- This piece closes the open outer side of a hollow handle leg on a pool robot, and keeps a foam float inside. It takes knocks, but no lifting load.
- Datum: robot's mid-plane (y outward), x rearward from its centre, z above the floor; mm.
- Leg, seen from the side: x -61 to -30 at z 196, -82 to -26 at z 305, -92 to -20 at z 400; top at z 476. Its opening lies about 2.4 inside this outline.
- The leg's outer edge lies at y 223 (z 196), 228.5 (z 290) and 208 (z 450).
- At x -66, z 340 the leg has a wall 3 mm thick, its outer face at y 210, with a 4.6 mm hole that can be reached from inside.
- A screw head in the leg reaches y 222.3 at x -46.5, z 196. Under it lies a washer 20 mm across, its outer face at y 218.8; the leg and cap swing round both.
- The float ends at y 194.5.
- Sun, chlorinated water.
- Yearly need: 20,000.

A visible cover in full sun suits ASA, and its curved outline suits a mould.

The face is 2.4 mm thick and crowned by up to 4.5 mm. The crown stiffens a long, thin cover, and near the foot the face clears the screw head in the leg by about 2.5 mm. A rim 1.2 to 2.2 mm thick drops 2.5 mm below the leg's edge and locates the cap in the opening, with a gap of 0.6 mm all round. It narrows inward as the opening does: a rim that widened inward would leave under 0.2 mm at the top, where the two mouldings may jam. At the foot the rim reaches a little way over the washer, and clears its outer face by about 0.9 mm; with a drop of 3.5 mm it would rub on it as the handle swings.

One boss reaches down toward the wall at y 210. A 4.2 x 16 screw passes 3 mm of wall and bites 12.7 mm into a 20 mm hole, which ends at the face, so nothing shows outside. The cap carries no lift, but on this boss alone a knock on its head end would be too much for it: 50 N at z 450, 110 mm above the screw, are 5.5 N m, which bend the boss at some 100 MPa, and ASA bears about 45. So the face has a lip that reaches 1.5 to 2.1 mm over the leg's edge and bears on it all round, and the boss ends 0.3 mm short of the wall, so that the screw draws the lip down first. The same 50 N then go into the leg's edge. If 20 mm of the lip took them all where it is thinnest, 1.5 mm out from the rim, they would bend it at 75 N mm / (20 x 1.6² / 6 mm³), about 9 MPa. A single screw near mid-height is then enough.

To make room for the lip, the face stands 1.5 mm further out than its crown alone would put it. The lip's thickness follows the crown, from about 1.6 mm at the rear of the head to some 4 mm at the front near z 240. The mould's gate sits on the rim there, to pack the thick edge against sinking. The boss is 8 mm across at its tip and widens toward the face for draft.

The part in CadQuery (millimetres):

```python
"""Left cap. It is drawn on the -y side: outward is -y here, so the brief's y values take a minus sign."""

import math
import cadquery as cq

WALL = 3
LEAST_DRAFT = 0.6
LEAD_IN = 0.5
SIDES = (-1, 1)
PILOT = 3.3
BOSS = 9
HANDLE_SIDE = [(-44, 179), (-55, 183), (-61, 196), (-65, 220), (-72, 255), (-82, 305), (-89, 355), (-92, 400), (-90, 427), (-79, 446), (-57, 461), (-31, 474), (-20, 476.5), (-14, 470), (-8, 453), (-6, 436), (-12, 420), (-20, 403), (-24, 380), (-26, 330), (-27.3, 260), (-28.3, 215), (-29.7, 196), (-34.5, 183)]
HANDLE_RIM = [(170, 220), (196, 223), (240, 227), (290, 228.5), (350, 226.5), (395, 222.5), (425, 217), (450, 208), (484, 193)]  # height, half width
CAP_SCREW = (-66, 207, 340)
CAP_CROWN = 4.5
CAP_LIFT, CAP_GAP, CAP_RIM = 1.5, 0.6, 2.5  # the face's lift, which makes room for the lip; the gap round the rim; the rim's depth below the leg's edge


def tan(degrees):
    return math.tan(math.radians(degrees))


def inset(points, distance):
    """The points of a closed, clockwise curve, moved inward."""
    ways = [(cq.Vector(b) - cq.Vector(p)).normalized() + (cq.Vector(p) - cq.Vector(a)).normalized() for a, p, b in zip([points[-1], *points], points, [*points[1:], points[0]])]
    return [(p[0] + distance * w.y / w.Length, p[1] - distance * w.x / w.Length) for p, w in zip(points, ways)]


def side_ring(y, margin=0):
    """The handle's outline seen from the side, at y."""
    points = [cq.Vector(x, y, z) for x, z in inset(HANDLE_SIDE, margin)]
    return cq.Wire.assembleEdges([cq.Edge.makeSpline(points, periodic=True, parameters=SIDE_STEPS)])


SIDE_STEPS = [sum(math.dist(a, b) for a, b in zip(HANDLE_SIDE[:k], [*HANDLE_SIDE[1:], HANDLE_SIDE[0]])) for k in range(len(HANDLE_SIDE) + 1)]


def within_rim(grown=0):
    """What lies between the outer faces of the two legs."""
    left, right = ([(s * (y + grown), z) for z, y in HANDLE_RIM] for s in SIDES)
    return (
        cq.Workplane("YZ", origin=(-140, 0, 0))
        .moveTo(*left[0])
        .spline(left[1:], includeCurrent=True)
        .lineTo(left[-1][0], 520)
        .lineTo(right[-1][0], 520)
        .lineTo(*right[-1])
        .spline(right[-2::-1], includeCurrent=True)
        .lineTo(right[0][0], 140)
        .lineTo(left[0][0], 140)
        .close()
        .extrude(180)
    )


def cap_crown(sunk=0):
    """All inside the crowned face of the left cap."""
    rings = []
    for z, y in HANDLE_RIM:
        near = sorted(HANDLE_SIDE, key=lambda p: abs(p[1] - min(max(z, 196), 455)))
        front, back = (next(x for x, _ in near if (x < -45) == is_front) for is_front in (True, False))
        middle, rise = (front + back) / 2, CAP_CROWN * min((z - 160) / 60, (490 - z) / 50, 1)
        sag = rise * (60 / ((back - front) / 2)) ** 1.6
        top = sunk - y - rise
        ring = (
            cq.Workplane("XY", origin=(middle, 0, z))
            .moveTo(-60, top + sag)
            .threePointArc((0, top), (60, top + sag))
            .lineTo(60, -150)
            .lineTo(-60, -150)
            .close()
        )
        rings.append(ring.val())
    return cq.Workplane(obj=cq.Solid.makeLoft(rings))


# The left cap's outer body, out to the lip
outer = cap_crown(-CAP_LIFT).intersect(cq.Workplane(obj=cq.Solid.makeLoft([side_ring(-240, 1), side_ring(-180, 0.4)], True)))

# The rim follows the leg's opening, which narrows inward
rim = cq.Workplane(obj=cq.Solid.makeLoft([side_ring(-236, 2.3 + CAP_GAP), side_ring(-60, 4.2 + CAP_GAP)], True))

# The screw boss, with the hole for a thread-forming screw and its lead-in
x, y, z = CAP_SCREW[0], CAP_SCREW[1] + WALL + 0.3, CAP_SCREW[2]  # short of the wall, so that the lip bears first
length, depth = 240 - y, 22
tip, r = (BOSS - 1) / 2, PILOT / 2
boss = (
    cq.Workplane("XY", origin=(x, -y, z))
    .polyline([
        (0, -depth),
        (r - depth * tan(0.5), -depth),
        (r, -LEAD_IN),
        (r + LEAD_IN, 0),
        (tip, 0),
        (tip + length * tan(LEAST_DRAFT), -length),
        (0, -length),
    ])
    .close()
    .revolve(360, (0, 0, 0), (0, 1, 0))
)

# The room inside
room = (
    cap_crown(2.4 - CAP_LIFT)
    .intersect(cq.Workplane(obj=cq.Solid.makeLoft([side_ring(-241, 5.4), side_ring(-179, 4.3)], True)))
    .cut(boss)
)

result = outer.cut(within_rim().cut(rim)).cut(within_rim(-CAP_RIM).cut(boss)).cut(room)
```
